Two aluminium rails on top of an indoor robot have a groove for slot nuts, and where it isn't in use the groove should be closed against dirt. From the rail's top face down, the mouth is 6.2 mm wide through lips 1.4 mm thick; behind them the groove widens to 11 mm; from 3.6 mm down its sides slope in to a floor 6.2 mm wide, 6 mm down. It runs the rail's full 328 mm. Two screws hold each rail, 103 mm either side of its middle. Over each, a round bore of 10 mm cuts through the lips; 5.6 mm down it ends in a cone for the screw's head. The part must press in by hand, stay in when the robot shakes, pull out again without tools, and not stand above the rail, on which payloads rest. It carries no load. 2,000 are needed a year.

Closing the groove means gripping behind its lips, and apart from the two screw bores the groove is the same along its length, so I extrude one section in soft TPE and cut it to 328 mm.

The neck is 6.2 mm wide and fills the mouth, its top flush with the rail. Under the lips a barb stands out 0.8 mm on each side and holds the strip in. To enter, the barbs must give by 1.6 mm in all. A slit 1.6 mm wide up the middle of the foot lets its tapered legs bend in. It ends level with the barbs' lower edge, so the barbs themselves, 0.6 mm high, rely on the soft TPE squeezing.

The foot tapers to 5.6 mm at its tip, so it finds the 6.2 mm mouth by itself. The whole strip is 5.8 mm high and stays 0.2 mm off the groove's floor.

The foot reaches so far down because nothing else carries the strip from below. Its neck has no squeeze in the mouth, so if the strip were only 3.6 mm high, a hard push or shaking could sink it by up to 2.4 mm, right through the 1.4 mm lips. At 5.8 mm it meets the floor after 0.2 mm, with its neck still between the lips. Only the last 3 mm at one end are 3.6 mm high, so that a fingernail gets under from the rail's end to pull the strip out.

The extruded section alone can't close the screw bores: it leaves up to (10 - 6.2) / 2 = 1.9 mm open on each side at the top and (10 - 7.8) / 2 = 1.1 mm past the barbs, and dirt falls in. So a 10 mm punch cuts the strip through at both bores, and a soft TPE plug, 10 mm across and 5.5 mm high, is welded in at each cut, its top flush with the strip's. The plug fills the bore without squeeze, so it doesn't bulge above the rail, and it ends 0.1 mm above the cone's edge. The strip stays one piece and lifts both plugs as it is pulled out.

CAD program (CadQuery, mm):

```python
"""Slot strip. The yellow strip that closes a rail's slot; z = 0 is its top."""

import cadquery as cq

RAIL_L = 328
SLOT_W = 6.2
SLOT_LIP = 1.4
STRIP_BARB, STRIP_H, STRIP_SLIT = 0.8, 5.8, 1.6  # the slit lets the legs under the barbs bend in, and the groove's floor, 6 down, carries them
NAIL_L, NAIL_H = 3, 3.6  # one end is only so high, for a fingernail
RAIL_SCREW_X, RAIL_CBORE, PLUG_H = 103, 10, 5.5  # the plugs in the rail's screw bores end 0.1 above the cones


def both_sides(points):
    """An outline that is symmetric about its x = 0."""
    return [*points, *((-x, y) for x, y in reversed(points))]


neck, barb = SLOT_W / 2, SLOT_W / 2 + STRIP_BARB
strip = (
    cq.Workplane("YZ")
    .polyline(both_sides([(neck, 0), (neck, -SLOT_LIP), (barb, -SLOT_LIP), (barb, -SLOT_LIP - 0.6), (neck - 0.3, -STRIP_H), (STRIP_SLIT / 2, -STRIP_H), (STRIP_SLIT / 2, -SLOT_LIP - 0.6)]))
    .close()
    .extrude(RAIL_L / 2, both=True)
)
nail = cq.Workplane("XY", origin=(RAIL_L / 2, 0, -NAIL_H)).rect(2 * NAIL_L, 2 * barb).extrude(-STRIP_H)

screws = cq.Workplane("XY", origin=(0, 0, -PLUG_H)).pushPoints([(-RAIL_SCREW_X, 0), (RAIL_SCREW_X, 0)])
punch = screws.circle(RAIL_CBORE / 2).extrude(-STRIP_H)  # the punched cut, below the plug
plugs = screws.circle(RAIL_CBORE / 2).extrude(PLUG_H)  # the plug, welded in

result = strip.cut(nail).cut(punch).union(plugs)
```
